The crank of a table-clamped hand mill turns a shaft from a handle 200 mm off its axis. Datum: the shaft's shoulder, 17.8 mm across; distances run outward from it.

The shaft's end is 15.88 mm round with two flats 11.88 mm apart, and stands 14 mm out. A screw in it has a 20 mm collar that must seat 15.5 mm out and clamp the crank. The handle turns on a pin 11 mm across. At the pin's foot a 60° cone leads to a 9 mm tail, which passes through the crank and is riveted over behind; the cone's wide end is to lie 17 mm out.

A round hopper stands behind the crank. Its rim comes within 3.5 mm of the shoulder's plane and reaches 187 mm above the shaft.

A jam puts 150 N on the handle, 62 mm out from the shoulder, often as a shock. Wet washing, no paint. 50,000 a year.

Shock decides the material. At the hub's edge 150 N × 185 mm bends an oval section of 11 × 19 mm to about 70 MPa, and the handle's offset adds twist. Ductile iron takes that and would bend before it snapped. It is sand cast lying flat, then tinned.

The arm is oval, with its long side in the direction of the push, and slims from about 20 mm wide near the hub to 14 mm near the eye as the bending falls. It bows outward on its way up to pass the hopper.

Hub and eye are both 17 mm thick, so each side is faced in one plane. The 29 mm hub has a through socket, 16 mm with 12 mm across flats, which a broach can cut. A seat 21 mm wide, sunk 1.5 mm, puts the screw's collar 1.5 mm beyond the shaft's end, so it presses on the crank and not the shaft. The 22 mm eye has a 9 mm hole with a matching cone, into which riveting pulls the pin tight.

The model, in FreeCAD:

```python
"""Crank."""

from math import radians, tan
import FreeCAD as App
import Part
from FreeCAD import Vector

STOCK = 1.5
CRANK_T = 17
CRANK_R = 200
CRANK_HUB_D = 29
CRANK_EYE_D = 22
ARM = [(8, 9, 11, 19), (43, 2, 11, 20), (80, 4, 11, 19), (113, 10, 10, 17), (150, 13.5, 10, 15), (175, 11.5, 10, 14), (196, 7.5, 11, 14)]  # height, offset, thick, wide
PIN_D, TAIL_D, PIN_CONE = 11, 9, 60  # riveting draws the pin's cone into its seat and swells the tail to fill the eye
PIN_CONE_L = (PIN_D - TAIL_D) / 2 / tan(radians(PIN_CONE / 2))
CRANK_DRIVE = dict(d=16, flats=12)
CAP_SEAT_D = 21
CAP_SUNK = 1.5


def rod(d, start, end, z=0):
    """A cylinder along X."""
    return Part.makeCylinder(d / 2, end - start, Vector(start, 0, z), Vector(1, 0, 0))


def drive(sizes, length):
    """A round with two flats: the socket."""
    d, across = sizes["d"], sizes["flats"]
    flats = Part.makeBox(length, 2 * d, across, Vector(0, -d, -across / 2))
    return rod(d, 0, length).common(flats)


def crank_casting():
    """The crank as it leaves the sand, parted on XZ."""
    sections = []
    for z, x, thick, wide in ARM:
        ellipse = Part.Ellipse(Vector(x, wide / 2, z), Vector(x - thick / 2, 0, z), Vector(x, 0, z))
        sections.append(Part.Wire([ellipse.toShape()]))
    casting = Part.makeLoft(sections, True, False, False, 8)
    # low and high bound the height at which the arm runs into each boss
    for z, d, low, high in ((0, CRANK_HUB_D, 5, 20), (CRANK_R, CRANK_EYE_D, CRANK_R - 15, CRANK_R - 5)):
        profile = [(-STOCK - 1, 0), (CRANK_T + STOCK + 1, 0), (CRANK_T + STOCK, d / 2 - 2.5), (CRANK_T - 1, d / 2), (1, d / 2), (-STOCK, d / 2 - 2.5)]
        outline = Part.makePolygon([Vector(x, y, z) for x, y in profile + profile[:1]])
        boss = Part.Face(outline).revolve(Vector(0, 0, z), Vector(1, 0, 0), 360)
        casting = casting.fuse(boss)
        edges = [e for e in casting.Edges if e.BoundBox.ZMin > low and e.BoundBox.ZMax < high]
        casting = casting.makeFillet(1.5, edges)
    return casting


crank = crank_casting()
for z, d in ((0, CRANK_HUB_D), (CRANK_R, CRANK_EYE_D)):
    crank = crank.cut(rod(d, -5, 0, z)).cut(rod(d, CRANK_T, CRANK_T + 5, z))
crank = (
    crank.cut(drive(CRANK_DRIVE, CRANK_T))
    .cut(rod(CAP_SEAT_D, CRANK_T - CAP_SUNK, CRANK_T))
    .cut(rod(TAIL_D, 0, CRANK_T, CRANK_R))
)
pin_seat = Part.makeCone(
    TAIL_D / 2, PIN_D / 2, PIN_CONE_L, Vector(CRANK_T - PIN_CONE_L, 0, CRANK_R), Vector(1, 0, 0)
)
crank = crank.cut(pin_seat)

result = crank
Part.show(result)
```
